This piece closes the back of a prosthetic finger's first phalanx, over its spring and link. Measure along the finger from the knuckle's axis and backward from the line between the joints. An aluminium core, 8 mm wide, has its back face at 3.8 mm and the middle joint at 38 mm. The cover round it leaves an opening 8.3 mm wide, and its skin stands at 8.4 mm behind the line at 10 mm along, 7.5 at 20, 6.4 at 30 and 6.2 at 38; the lid must carry that surface on. Spring and link sweep a space 4.6 mm wide that reaches back to 7.4 mm as far as 12.5 mm along, then falls to 4.2 mm at 30 mm. From 32 mm on, the next phalanx swings through a slot 5.1 mm wide. At the knuckle a fixed block must stay clear. It is a fork, 8.7 mm wide inside; its cheeks have a radius of 6.5 mm, and a corner at the back that reaches 7.9 mm from the axis. A pin across the fork reaches 6 mm from the axis. It sees handling loads only, and has to come off whole for service. Yearly need: 600.

The outside is a free curve and the inside a stepped hollow, at 600 a year. Powder-printed PA12 makes both without a mould, and is tough enough for a thin wall.

The lid is 8.1 mm wide, which leaves 0.1 mm a side in the opening. Its underside stays 0.15 mm off the core, room for a peelable bond. A groove underneath clears the spring and link; about 1 mm of nylon remains over its middle near the knuckle, but only 0.7 mm over its edges at 12.5 mm along, close to the least that powder printing makes well. There is more farther out where the groove gets shallower.

From 32 mm the lid splits into two prongs, each 1.5 mm wide, so that the next phalanx can pass between them. Their undersides slope down round the end of the core. At the knuckle the lid runs between the block's cheeks, 0.3 mm clear a side, as their corner reaches past its edge. The edge's inner corner is cut to a radius of 6.8 mm, 0.8 mm clear of the pin across the fork.

CAD program (build123d, mm):

```python
"""Phalanx lid."""

import functools
import math
from build123d import *

FRONT = (0, -1, 0)
LEFT = (-1, 0, 0)
END_PLAY = 0.05
PRINT_GAP = 0.15  # a side
FINGER_GAP = 0.3
KNUCKLE_RANGE = (-5, 85)
FIRST_L = 38
FIRST_SKIN = [(3, 6.1, 7.2, 3), (10, 6, 7.1, 3), (20, 5.75, 6.8, 2.9), (30, 5.85, 6.4, 2.8), (35, 6.2, 6.3, 2.5), (38, 6.3, 6.2, 2.4), (41, 5.8, 5.4, 2.4), (43, 4.7, 3.7, 2.4), (44.2, 3, 1, 2.4)]  # along, half width, half depth, fullness
FIRST_HUMP = {3: 1.2, 10: 1.3, 20: 0.7}  # the back is fuller over the spring
JOINT_PIN = 2.5
LINK_SLOT = 1.7
BUSH_FLANGE = 0.3
CORE_W, CORE_HALF, CORE_BARREL, CORE_TAPER, CORE_END, CRANK_BOSS = 8, 3.8, 3.2, 33, 3.2, 2.5
OUTER_W = 4.4
OUTER_HEAD = 6
CHANNEL_W, FORK_W = (w + 2 * (BUSH_FLANGE + END_PLAY) for w in (OUTER_W, CORE_W))
STOP_MOUTH_ANGLE = -65
CORE_SLOT_END = 11.5
COVER_SLOT_FROM = 29
CRANK = 7
CRANK_ANGLE = 50
ANCHOR = 4.7
ANCHOR_ANGLE = -45
SPRING_D = 4
BLOCK_R = 6.5
CUTTER_R = 1.6  # inside corners of milled pieces


def polar(radius, angle):
    """A point of a side view, at an angle from the finger's axis toward the palm."""
    return Vector(radius * math.sin(math.radians(angle)), radius * math.cos(math.radians(angle)))


def circle_of(radius, count, start=0):
    return [(radius * math.cos(a), radius * math.sin(a)) for a in (math.radians(start + 360 * k / count) for k in range(count))]


SIDE = Plane((0, 0, 0), x_dir=FRONT, z_dir=LEFT)
CRANK_PIN = polar(CRANK, CRANK_ANGLE)
ANCHOR_OPEN = ANCHOR_ANGLE - KNUCKLE_RANGE[0]


def outline(points, mode=Mode.ADD):
    points = [tuple(p)[:2] for p in points]
    area = sum(a[0] * b[1] - a[1] * b[0] for a, b in zip(points, points[1:] + points[:1]))
    Polygon(*(points if area > 0 else points[::-1]), align=None, mode=mode)


def disc(at, radius, mode=Mode.ADD):
    with Locations(tuple(at)[:2]):
        Circle(radius, mode=mode)


def lever(a, ra, b, rb, mode=Mode.ADD):
    """Two discs and the web between their tangents."""
    a, b = Vector(a), Vector(b)
    spread = math.degrees(math.acos((ra - rb) / (b - a).length))
    left, right = ((b - a).normalized().rotate(Axis.Z, turn) for turn in (spread, -spread))
    way = (b - a).normalized()
    edges = [Edge.make_three_point_arc(a + left * ra, a - way * ra, a + right * ra), Edge.make_line(a + right * ra, b + right * rb),
             Edge.make_three_point_arc(b + right * rb, b + way * rb, b + left * rb), Edge.make_line(b + left * rb, a + left * ra)]
    add(Face(Wire(edges)), mode=mode)


def inside_corners(sketch):
    """The corners of a sketch's rim that a cutter leaves round."""
    face, found = sketch.face(), []
    for corner in face.outer_wire().vertices():
        spot = Vector(corner)
        a, b = (e.tangent_at(0) if (e @ 0 - spot).length < 1e-4 else -e.tangent_at(1) for e in face.outer_wire().edges() if min((e @ 0 - spot).length, (e @ 1 - spot).length) < 1e-4)
        if (a + b).length > 0.2 and not face.is_inside(spot + (a + b).normalized() * 0.05):
            found.append(corner)
    return found


def brick(x, y, z):
    return Solid.make_box(x[1] - x[0], y[1] - y[0], z[1] - z[0], Plane((x[0], y[0], z[0])))


def either_side(width):
    return -width / 2, width / 2


def even(rows, count):
    """Rows at even steps, on curves that pass through the given ones and never overshoot them."""
    steps = [math.hypot(b[0] - a[0], max(abs(v - u) for u, v in zip(a[1:5], b[1:5]))) for a, b in zip(rows, rows[1:])]
    rates = [[(v - u) / h for u, v in zip(a, b)] for a, b, h in zip(rows, rows[1:], steps)]
    slopes = [rates[0], *([2 * p * q / (p + q) if p * q > 0 else 0 for p, q in zip(a, b)] for a, b in zip(rates, rates[1:])), rates[-1]]
    out = []
    for i in range(count):
        s, k = i * sum(steps) / (count - 1), 0
        while k < len(steps) - 1 and s > steps[k]:
            s, k = s - steps[k], k + 1
        t, h = s / steps[k], steps[k]
        out.append([(1 + 2 * t) * (1 - t) ** 2 * a + t * (1 - t) ** 2 * h * p + t * t * (3 - 2 * t) * b + t * t * (t - 1) * h * q for a, b, p, q in zip(rows[k], rows[k + 1], slopes[k], slopes[k + 1])])
    return out


def section(x0, x1, y0, y1, widest, front_left, front_right, back, count=24):
    """A smooth closed outline; a fullness of 2 is an ellipse, 3 is nearer a square."""
    points = []
    for c, s in circle_of(1, count, 60):
        n = back if s > 0 else front_left if c < 0 else front_right
        r = (abs(c) ** n + abs(s) ** n) ** (-1 / n)
        points.append(Vector((x0 + x1) / 2 + (x1 - x0) / 2 * r * c, widest + (y1 - widest if s > 0 else widest - y0) * r * s))
    return Wire([Edge.make_spline(points, periodic=True, parameters=list(range(count + 1)))])


def skin(rows, count=20, place=lambda along: Pos(0, 0, along)):
    return Solid.make_loft([place(row[0]) * section(*row[1:]) for row in even(rows, count)])


@functools.cache
def first_sleeve():
    """Cover and lid of the first phalanx, before they are parted."""
    with BuildPart() as sleeve:
        add(skin([(along, -w, w, -d, d + FIRST_HUMP.get(along, 0), 0, n, n, n) for along, w, d, n in FIRST_SKIN], 26))
        with BuildSketch(SIDE):
            Circle(BLOCK_R + FINGER_GAP)
            outline([(-10, 0), (10, 0), (10, 9.8), (0, 6.6), (-4, 4.6), (-10, 4.6)])
        extrude(amount=10, both=True, mode=Mode.SUBTRACT)
        with BuildSketch(SIDE):
            offset(core_outline(), PRINT_GAP)
            outline([(-CORE_HALF - PRINT_GAP, 0), (0, 0), (0, FIRST_L + CORE_END + PRINT_GAP), (-2.2, FIRST_L + CORE_END + PRINT_GAP), (-CORE_HALF - PRINT_GAP, FIRST_L)])
        extrude(amount=CORE_W / 2 + PRINT_GAP, both=True, mode=Mode.SUBTRACT)
        with BuildSketch(SIDE):  # groove for link and spring
            outline([(0, 0), (-7.4, 0), (-7.4, 12.5), (-6.6, 18), (-4.2, COVER_SLOT_FROM + 1), (0, COVER_SLOT_FROM + 1)])
        extrude(amount=SPRING_D / 2 + FINGER_GAP, both=True, mode=Mode.SUBTRACT)
        add(brick(either_side(LINK_SLOT + 2 * PRINT_GAP), (-10, 0), (0, CORE_SLOT_END)), mode=Mode.SUBTRACT)  # on the palm side, in the cover only: room for the link that bends the finger
        add(brick(either_side(CHANNEL_W), (-10, 0), (COVER_SLOT_FROM, 50)), mode=Mode.SUBTRACT)
        add(brick(either_side(CHANNEL_W), (-10, 10), (FIRST_L - OUTER_HEAD, 50)), mode=Mode.SUBTRACT)
    return sleeve.part


def lid_zone(play):
    return brick(either_side(CORE_W + 2 * play), (2.2, 10), (0, FIRST_L + CORE_END + play))


@functools.cache
def core_outline():
    """The aluminium core's side view, with the seat in its back that stops the finger when it opens."""
    belly = CRANK_ANGLE + math.degrees(math.acos((CORE_BARREL - CRANK_BOSS) / CRANK))
    seat = polar(ANCHOR, ANCHOR_OPEN) + polar(CUTTER_R - JOINT_PIN / 2, ANCHOR_OPEN - 90)
    mouth = seat + polar(CUTTER_R, STOP_MOUTH_ANGLE)
    with BuildSketch() as side:
        disc((0, 0), CORE_BARREL)
        disc(CRANK_PIN, CRANK_BOSS)
        outline([(0, 0), polar(CORE_BARREL, belly), CRANK_PIN + polar(CRANK_BOSS, belly), (CORE_HALF, CRANK_PIN.Y), (CORE_HALF, CORE_TAPER), (-CORE_HALF, CORE_TAPER), (-CORE_HALF, seat.Y)])
        lever((0, CORE_TAPER), CORE_HALF, (0, FIRST_L), CORE_END)
        lever(seat, CUTTER_R, mouth, CUTTER_R, Mode.SUBTRACT)
        fillet(inside_corners(side.sketch_local), CUTTER_R)
    return side.sketch


with BuildPart() as lid:
    add(first_sleeve())
    add(lid_zone(END_PLAY), mode=Mode.INTERSECT)

result = lid.part
```
